- Closes the top of a press column against dust and dropped parts; carries no working load.
- Datum: the ram's axis, on the frame's upper edge; y runs to the rear.
- Rests on the edges of two side plates, each 20 thick, outer faces at x = ±225, from y = -185 to 800.
- M6 threads in those edges at x = ±215, y = -142.5, 157.5, 457.5 and 757.5.
- A head plate closes the front, its rear face at y = -185 and its top level with the side plates.
- The cylinder's end stands 3 below the frame's upper edge.
- Removed now and then for service. Indoor workshop.
- Needed: 360 a year.

With only 3 mm above the cylinder, the cover can't dip or carry a deep fold inside. A flat sheet is enough, because the side plates support both long edges and the head plate closes the front.

It is DC01 sheet, 2 thick, 450 x 985, laser cut and powder coated. No bending is needed. The outline ends flush with the side plates' outer faces and at the head plate's rear face, so nothing overhangs.

Eight 6.6 holes match the M6 threads. That leaves 0.3 of play all round for the position of threads drilled in a welded frame. The cut edges have to be deburred before coating, since the cover is lifted off by hand.

The model, in CadQuery:

```python
"""Top cover."""

import cadquery as cq

WIDTH = 450
FRONT_Y = -195
BACK_Y = 800
SIDE_T = 20
PLATE_T = 10
SHEET_T = 2
JAW_Y = FRONT_Y + PLATE_T
TOP_MID = (JAW_Y + BACK_Y) / 2
TOP_YS = [TOP_MID + 300 * (k - 1.5) for k in range(4)]
SCREW_X = (WIDTH - SIDE_T) / 2
CLEAR = {4: 4.5, 5: 5.5, 6: 6.6, 8: 9, 10: 11, 12: 13.5}

result = (
    cq.Workplane("XY")
    .center(0, TOP_MID)
    .rect(WIDTH, BACK_Y - JAW_Y)
    .extrude(SHEET_T)
    .faces(">Z")
    .workplane(origin=(0, 0, SHEET_T))
    .pushPoints([(x, y) for x in (-SCREW_X, SCREW_X) for y in TOP_YS])
    .hole(CLEAR[6])
)
```
